Navigation lamps shine down through a window in the cover under each motor of a spraying drone. This clear piece closes the window.

- The cover is a flat disc of 84 mm. Its window, 14 × 26 mm with 3 mm corner radii, is centred 28 mm from the disc's centre, long side across the radius.
- Three LEDs stand inside, 3.5 mm above the cover's lower face. They are 5 mm square and stand 7 mm apart along the window's long middle line, one of them at its middle.
- A round post of 28 mm stands at the disc's centre. Screw heads begin 23 mm to either side of the window's middle. A hose passes 18 mm below the cover.
- Spray, washing, sun and flying grit. Any water that gets in must run out.
- No load but the downwash.
- 800 pieces a year.

Polycarbonate is clear and takes knocks from grit, and 800 small pieces a year suit a simple injection mould. Plain grades yellow in the sun, so it must be a UV-stabilised one. Solvents in some sprays can crack it: soak a bent strip of the grade in them before the mould is ordered.

The lens is a shallow cup, 20 × 32 mm and 10 mm deep. Its rim surrounds the window and is bonded to the flat cover, so it needs no screws. That size leaves 4 mm to the centre post and stays on the disc.

The wall is 1.6 mm, and 1.4 mm at the mouth of the drain spout, so the piece cools evenly. The sides have 3° of draft, the corners 5 mm radii and the outer edge 2.5 mm, and the cup leaves the mould without slides. The lens hangs downward, so the drain hole is in its flat end, at the lowest place. A plain 2 mm hole would not drain the cup: surface tension holds 4 × 0.072 / (1000 × 9.81 × 0.002) = 0.0147 m, or 14.7 mm, of clean water over so small a hole, and a full cup stands only 10 mm above its mouth. A plain hole would have to be 8 mm wide, and would lay the middle LED open to washing and grit. The hole is therefore 4 mm wide, stands 5 mm towards the post, beside the LEDs, and has a spout 6 mm long below it. It widens to 4.2 mm at the spout's mouth, which holds 4 × 0.072 / (1000 × 9.81 × 0.0042) = 0.0070 m, or 7.0 mm, of water; wall and spout alone make 1.6 + 6 = 7.6 mm, so the cup runs empty. The spout ends 16 mm below the cover, 2 mm clear of the hose. It is drafted by 0.1 mm a side, inside and out, and needs no slides either.

The part in build123d (millimetres):

```python
"""Lamp lens, drawn upside down: the origin is the middle of the window on the cover's lower face, z points down and x along the disc's radius, towards the post."""

from build123d import *

WEEP_D = 4
WEEP_AT = 5  # beside the LEDs
SPOUT_L = 6  # with the wall, a taller column of water than its mouth can hold
SPOUT_DRAFT = 0.2  # on the diameters
LENS_L = 20
LENS_W = 32
LENS_H = 10
LENS_WALL = 1.6
CUT = Mode.SUBTRACT
FROM_BASE = (Align.CENTER, Align.CENTER, Align.MIN)


def spout(root_d, mouth_d, mode=Mode.ADD):
    """A drafted round from the inside of the flat end to the spout's mouth."""
    with Locations((WEEP_AT, 0, LENS_H - LENS_WALL)):
        Cone(root_d / 2, mouth_d / 2, LENS_WALL + SPOUT_L, align=FROM_BASE, mode=mode)


def lens_body(inset):
    with BuildPart(mode=Mode.PRIVATE) as part:
        with BuildSketch():
            RectangleRounded(LENS_L - 2 * inset, LENS_W - 2 * inset, 5 - inset)
        extrude(amount=LENS_H - inset, taper=3)
        fillet(part.edges().group_by(Axis.Z)[-1], 2.5 - inset)
    return part.part


with BuildPart() as part:
    add(lens_body(0))
    spout(WEEP_D + 2 * LENS_WALL, WEEP_D + 2 * LENS_WALL - SPOUT_DRAFT)
    add(lens_body(LENS_WALL), mode=CUT)
    spout(WEEP_D, WEEP_D + SPOUT_DRAFT, CUT)

result = part.part
```
